At the back of a quadcopter's cage, a small plate carrying the antenna spans between two upright side plates. Design the side plate. Two go into each of 3,000 machines a year.

Datum: centre of the antenna plate's tab, seen from the side; mm forward and up.
- The tab is 9 long and 1.5 thick, and rises toward the front at 37°. It must be held without screws or glue, and must not rattle. Sheet thickness varies by up to 0.1.
- The side plate lies in a 1.4 deep recess of an arched rail, with an outer edge of radius 20.1 about (7.4, −6.6), open toward the inside of the arch. The edge leaves this arc at (8.5, 13.5) and runs straight to (16.3, 13), where a wall to (18.4, 7.3) ends the recess; at the rear it leaves the arc at (−12, −11.8) and runs straight to (−7.9, −20.1), where a wall to (1.3, −20.9) ends it.
- M3 screws hold it at (12.4, 10.3) and (−7.7, −11.9).
- It must not screen the antenna.

Metal beside an antenna screens it, so this is phenolic laminate, routed from 1.5 mm sheet. In a 1.4 mm recess even thin sheet comes level with the rim, and the two M3 screws clamp it.

The sloping slot does the holding. Lengthwise it is 8.96 mm for a 9 mm tab, so the tab presses in and stays. Across the sheet it is 1.6 mm wide, because laminate thickness varies and a tight fit there would split thick sheet or leave thin sheet loose. A router can't cut square ends in so narrow a slot, so each end opens into a small cross slot, 1.3 mm wide and 2.5 mm long. The tab's corners still touch its round ends, and press in 0.04 mm at each end where the flat between them presses in 0.02 mm; a cross slot 2.9 mm long would let the flat alone bear.

The outer edge follows the recess at 19.9 mm radius, with 0.2 mm of play. The front edge runs from one screw to the other just ahead of the slot, so there is no more plate than the screws and the tab need.

CAD program (build123d, mm):

```python
"""Rear cheek. A tab of the antenna plate is pressed into its slanted slot.
x is forward and y up; the origin lies 30.3 ahead of the tab's centre and 25.3 below it."""

import math
from build123d import *

CHEEK_T = 1.5
M3_CLEAR = 3.2
CAGE_MID = 5.7
ARCH_SPAN = 57.2
ARCH_Y = 18.7
ARCH_R = 21
REAR_ARCH = (CAGE_MID - ARCH_SPAN / 2, ARCH_Y)
TAIL_END = 195
KNEE_R = 14
RIM = 0.9
SEAT_PLAY = 0.2
UPPER_SPAN, UPPER_Y = 47.2, 35.6
REAR_POSTS = [(CAGE_MID - UPPER_SPAN / 2, UPPER_Y), (-38, 13.4)]
CHEEK_R = ARCH_R - RIM - SEAT_PLAY
CHEEK_LEAN = 3  # the top edge falls toward the front
REAR_CHEEK_EDGE = [(-38, 5.4, 2), (-32.6, 5, 0.8), (-31.3, 18.5, 10), (-21.5, 27.8, 30), (-12.7, 34.1, 1), (-14.2, 38.1, 2)]
ANTENNA_AT, ANTENNA_SLOPE = (-30.3, 25.3), 37
TAB_W = 9
RELIEF_W = 1.3
RELIEF_L = 2.5
TAB_PLAY, TAB_GRIP = 0.1, 0.04  # the slot takes the thickest sheet, and is tight along its length


def polar(centre, radius, angle):
    return centre[0] + radius * math.cos(math.radians(angle)), centre[1] + radius * math.sin(math.radians(angle))


def spots(corners):
    return [c[:2] for c in corners]


def arched(*runs):
    """A closed outline of runs: (centre, radius, from angle, to angle, blends at the arc's two ends, corners that follow)."""
    rounds = []
    with BuildSketch() as sketch:
        with BuildLine():
            for (centre, radius, start, end, blends, corners), following in zip(runs, runs[1:] + runs[:1]):
                CenterArc(centre, radius, start, end - start)
                Polyline(polar(centre, radius, end), *spots(corners), polar(*following[:3]))
                rounds += [c for c in corners if len(c) == 3] + [(*polar(centre, radius, a), r) for a, r in zip((start, end), blends) if r]
        make_face()
        for x, y, radius in rounds:
            fillet(sketch.vertices().sort_by_distance((x, y, 0))[0], radius)
    return sketch.sketch


blank = arched((REAR_ARCH, CHEEK_R, 90 - CHEEK_LEAN, TAIL_END, (0, KNEE_R), REAR_CHEEK_EDGE))
slot_l = TAB_W - TAB_GRIP
with BuildPart() as cheek:
    extrude(blank, CHEEK_T, dir=(0, 0, 1))
    with BuildSketch():
        with Locations(Location(ANTENNA_AT, ANTENNA_SLOPE)):
            Rectangle(slot_l - RELIEF_W, CHEEK_T + TAB_PLAY)
            with GridLocations(slot_l - RELIEF_W, 0, 2, 1):
                SlotOverall(RELIEF_L, RELIEF_W, rotation=90)
    extrude(amount=CHEEK_T, mode=Mode.SUBTRACT)
    with Locations(*REAR_POSTS):
        Hole(M3_CLEAR / 2)

result = cheek.part
```
